- A laser scanner at a robot's corner has a steel guard disc beneath it. This piece joins that guard to the frame and carries knocks into the backbone.
- Datum: robot's centre; x along, y outward; z 0 at the underside of a 3 mm steel tray.
- The backbone's wall is at y 93. The tray covers y 93 to 220 up to x 327, then a ledge with corners (327, 126), (376, 146), (376, 171), (366, 181), (327, 181).
- The guard is held by three M6 countersunk screws from below, at (363.5, 163.2), (339.5, 164.7) and (313.3, 118.7). It must pass at least 3 mm under the scanner, whose lowest face is at z -2.5.
- A caster's 22 mm hexagon at (305.5, 203) needs a spanner.
- Load: the robot pushes with 450 N along x at the guard's rim, y 269.
- Needed: 1,000 a year, for dry indoor use.

The guard has to hang below the scanner and still pass its load to the backbone, not just to a 3 mm ledge. So this is a flat S235 plate, laser cut and tapped, welded under the tray and, along 26 mm, to the backbone's wall.

It is 6 mm thick. That puts the guard's top 3.5 mm under the scanner, and gives each M6 thread six turns.

The push acts 120 mm outboard of the screws' centre: 450 N x 0.12 m = 54 Nm. With its share of the direct force, the farthest screw takes at most 0.96 kN, or 48 MPa on 20 mm².

The outline follows the three screws from ledge to wall. It stays about 5 mm inside the ledge's edges, where the fillet weld runs, except at the inner corner (327, 126). There it sticks out by 0.7 mm, so the weld leaves out the 21 mm slant that passes this corner. It stays 38 mm from the caster's axis, so the spanner has room.

CAD program (FreeCAD, mm):

```python
"""Guard seat. Under the tray's ledge: takes knocks on the scanner's guard into the backbone.
Z 0 is the plate's lower face here, 6 mm below the tray's underside."""

import FreeCAD as App
import Part
from FreeCAD import Vector

TUNNEL_Y = 93
SCANNER_AT = (384, 229)
DISC_DROP = 6
DISC_SCREWS = [(-61, -32), (-77, -14), (-128, -28)]
SCANNER_CORNER = App.Placement(Vector(*SCANNER_AT, 0), App.Rotation(Vector(0, 0, 1), 45))


def point(place, x, y, z=0):
    return place.multVec(Vector(x, y, z))


def circles(d, *spots):
    return [Part.makeCylinder(d / 2, DISC_DROP, spot) for spot in spots]


outline = [(296, TUNNEL_Y), (322, TUNNEL_Y), (322, 115), (332, 134), (371, 150), (371, 169), (364, 176), (332, 176), (296, 140)]
profile = Part.makePolygon([Vector(x, y, 0) for x, y in outline + outline[:1]])
seat = Part.Face(profile).extrude(Vector(0, 0, DISC_DROP))
seat = seat.cut(circles(6, *[point(SCANNER_CORNER, *p) for p in DISC_SCREWS]))

result = seat
Part.show(result)
```
